In the slow stage of a reducer the planet pins overhang from a carrier. A plate is to hold their free ends.

- Carrier: 34 mm across, with three posts midway between the planets. Each post is about 11 mm wide along a 26 mm circle and 12.75 mm long, and can be drilled and tapped.
- Pins: three, evenly spaced, 11.25 mm off the axis, with 5 mm ends. Each carries 889 N, half of it at the plate; the plate passes up to 15 N·m to the posts, in both directions.
- The planets must share the load, so the holes must agree with the carrier's within 0.02 mm.
- A 14 mm hub turns through the middle.
- A thrust washer runs on the outer face, which must be free of anything raised.
- The ring gear around it leaves 35 mm.

The volume is 1,500 a year. The plate may be fitted, taken off and fitted again during assembly.

Holes made apart would not agree within 0.02 mm. The plate is therefore laser-cut from 42CrMo4, ground to 2.1 mm, screwed to its own carrier, and reamed with it in one stroke. The two stay a pair.

Three M2.5 screws hold only about 3 × 1,800 N × 0.1 × 13 mm = 7 N·m by friction, against 15 N·m. Each post therefore also gets a 2.5 mm dowel on a 27.5 mm circle, which carries 15 N·m / (3 × 13.75 mm) = 364 N. Its hole is reamed 0.02 mm under size for a press fit. To make room on the post, the screws stand 8° to one side of its middle and the dowels 14° to the other.

One screw is a further 3° off, so the plate goes back only as it was reamed. The screws are countersunk to keep the outer face flat. The 14.5 mm bore clears the hub, and the 34 mm outside matches the carrier.

The model, in build123d:

```python
"""Second carrier plate."""

from math import cos, radians, sin
from typing import NamedTuple
from build123d import *

EDGE = 0.2


class Thread(NamedTuple):
    d: float
    pitch: float
    depth: float

    @property
    def drill(self):
        return round(self.d - self.pitch, 2)

    @property
    def drilled(self):
        return self.depth + 1.6 * self.pitch


class Screw(NamedTuple):
    d: float
    length: float
    head: float
    key: float
    hole: float
    seat: float


class Stage(NamedTuple):
    sun: int
    planet: int
    width: float
    pin: float
    neck: float  # the pin's two ends
    bore: float  # needle race in the planet
    needles: int
    needle_l: float
    washer: float
    web: float  # carrier in front of the planets
    plate: float  # carrier plate behind them
    middle: float  # room for the sun
    screw: Screw
    thread: Thread
    aside: float = 0  # angle of the screws from the posts' middles, where dowels stand beside them

    @property
    def orbit(self):
        return MODULE * (self.sun + self.planet) / 2

    @property
    def window(self):
        return self.width + 2 * WASHER_T + PLANET_PLAY

    @property
    def pin_stations(self):
        """From the pin's rear end: its rear shoulder, its front shoulder and its front end."""
        rear = self.plate - PIN_SUNK + PIN_PLAY
        front = rear + self.window - PIN_PLAY
        return rear, front, front + self.web - PIN_SUNK

    @property
    def stack(self):
        """Plate, window and web: the way of the reamer through a carrier with its plate screwed on."""
        return self.plate + self.window + self.web

    @property
    def screw_angles(self):
        clocked, *others = [a + self.aside for a in POST_ANGLES]
        return [clocked + PLATE_CLOCKING, *others]

    @property
    def pocket(self):
        return self.planet_tip + 2 * POCKET_ROOM

    @property
    def sun_tip(self):
        return MODULE * (self.sun + 2 + 2 * SHIFT)

    @property
    def planet_tip(self):
        return MODULE * (self.planet + 2 - 2 * SHIFT)

    @property
    def race(self):
        """The pin's middle, on which the needles run."""
        return self.pin - RACE_PLAY

    @property
    def ratio(self):
        return 1 + RING_TEETH / self.sun


MODULE = 0.5
PLANETS = 3
SHIFT = 0.25  # profile shift in modules: outward on the suns, inward on planets and ring
RING_TEETH = 72
SECOND = Stage(sun=18, planet=27, width=12, pin=6.3, neck=5, bore=9.3, needles=16, needle_l=11.8, washer=11.5, web=3, plate=2.1, middle=14.5,
               screw=Screw(d=2.5, length=8, head=5.6, key=1.5, hole=2.7, seat=5.9), thread=Thread(2.5, 0.45, 6.8), aside=8)
CARRIER_D, POST_CIRCLE, POCKET_ROOM = 34, 26, 0.5
PLANET_ANGLES = [90 + 360 / PLANETS * k for k in range(PLANETS)]
POST_ANGLES = [a + 180 / PLANETS for a in PLANET_ANGLES]
PLATE_CLOCKING = 3  # one screw of each carrier plate stands off by this angle, so that the plate goes back only as it was reamed
POST_DOWEL_D = 2.5
POST_DOWEL_CIRCLE, POST_DOWEL_ASIDE, POST_DOWEL_PRESS = 27.5, 14, 0.02  # their holes are reamed under size through plate and post
POST_DOWEL_ANGLES = [a - POST_DOWEL_ASIDE for a in POST_ANGLES]
WASHER_T = 0.3
PLANET_PLAY = 0.15
PIN_PLAY, PIN_SUNK = 0.1, 0.15  # a pin's shoulders are shut in between web and plate, and its ends lie under their faces
RACE_PLAY = 0.01
POST_DOWEL_HOLE = POST_DOWEL_D - POST_DOWEL_PRESS


def polar(radius, angle):
    return radius * cos(radians(angle)), radius * sin(radians(angle))


def on_face(z, radius, angles, rear=False):
    """Places on a circle in the face at z; on a rear face they look toward -z."""
    return [Pos(*polar(radius, a), z) * Rot(180 * rear, 0, 0) for a in angles]


def carrier_plate(stage):
    """Reamed in line with its own carrier, then pressed onto the far ends of the planet pins and screwed to the posts."""
    with BuildPart() as plate:
        with BuildSketch():
            Circle(CARRIER_D / 2)
            Circle(stage.middle / 2, mode=Mode.SUBTRACT)
        extrude(amount=stage.plate)
        with Locations(on_face(stage.plate, stage.orbit, PLANET_ANGLES)):
            CounterSinkHole(stage.neck / 2, stage.neck / 2 + EDGE, counter_sink_angle=90)
        with Locations(on_face(0, POST_CIRCLE / 2, stage.screw_angles, rear=True)):
            CounterSinkHole(stage.screw.hole / 2, stage.screw.seat / 2, counter_sink_angle=90)
    return plate.part


with BuildPart() as plate:
    add(carrier_plate(SECOND))
    with Locations(on_face(0, POST_DOWEL_CIRCLE / 2, POST_DOWEL_ANGLES, rear=True)):
        CounterSinkHole(POST_DOWEL_HOLE / 2, POST_DOWEL_D / 2 + EDGE, counter_sink_angle=90)

result = plate.part
```
